- Two per lifter, 600 a year.
- Behind a server lifter's mast the base steps up to clear larger rear wheels. This strut joins the low leg to the high rear beam on one side.
- Datum: x from the mast's front face to the rear, z from the floor, y from the centre plane.
- Leg below: 38.1 mm wide, y 245 to 283, top face at z = 88.
- Rear beam: same width and y, z 157 to 208; its front end is cut at 45 degrees, from x = 153 at the bottom to x = 204 at the top.
- Mast upright beside it: flat face at y = 245, x 0 to 114.
- Nothing may stand above z = 208, where a cover lies, or outside y = 313.
- Load: 1.5 kN up from a rear wheel at x = 477.
- Indoors, dry. The shop saws and MIG welds.

The beam's sloping end asks for a strut at 45 degrees, so I run one straight up from the leg. Its rear face meets the beam's whole cut, and its inner face lies on the upright and can be welded there too.

Past the upright the wheel's lever is 477 - 114 = 363 mm, or 545 Nm. S235 box tube, 57 x 38 mm with a 3 mm wall, has a section modulus near 8,000 mm³ and sees about 68 MPa. The 38 mm width makes it flush with leg and beam on both sides.

Both ends are sawn at 45 degrees and parallel, so one saw setting does both. The lower cut sits flat on the leg; the upper one ends level with the beam's top at z = 208.

The part in CadQuery (millimetres):

```python
"""Ramp, drawn lying down: x runs along the tube, with 0 at the middle of the lower cut.

In the brief's datum that point is at x = 43.4, z = 88 and 264 from the centre plane, and the tube rises 45 degrees to the rear.
"""

from math import radians, sin
import cadquery as cq

THIN = 1.9
TUBE_WALL, TUBE_CORNER = 3, 1.5  # box tube: wall, and outside radius in walls
FLOOR_Z = 31
LEG_W = 38.1
LEG_H = 57.15
DECK_Z = 210
LEG_TOP = FLOOR_Z + LEG_H
BEAM_TOP = DECK_Z - THIN


def box_tube(w, h, length, wall=TUBE_WALL):
    start = cq.Workplane("YZ", origin=(-LEG_H, 0, 0))
    outside = start.rect(w, h).extrude(length).edges("|X").fillet(TUBE_CORNER * wall)
    inside = (
        start.rect(w - 2 * wall, h - 2 * wall)
        .extrude(length)
        .edges("|X")
        .fillet((TUBE_CORNER - 1) * wall)
    )
    return outside.cut(inside)


RAMP_L = (BEAM_TOP - LEG_TOP) / sin(radians(45))

# side view of the ramp, with both ends mitred at 45 degrees
mitred = (
    cq.Workplane("XZ")
    .polyline([
        (-LEG_H, LEG_H),
        (RAMP_L - LEG_H, LEG_H),
        (RAMP_L + LEG_H, -LEG_H),
        (LEG_H, -LEG_H),
    ])
    .close()
    .extrude(LEG_W, both=True)
)

ramp = box_tube(LEG_W, LEG_H, RAMP_L + 2 * LEG_H).intersect(mitred)

result = ramp
```
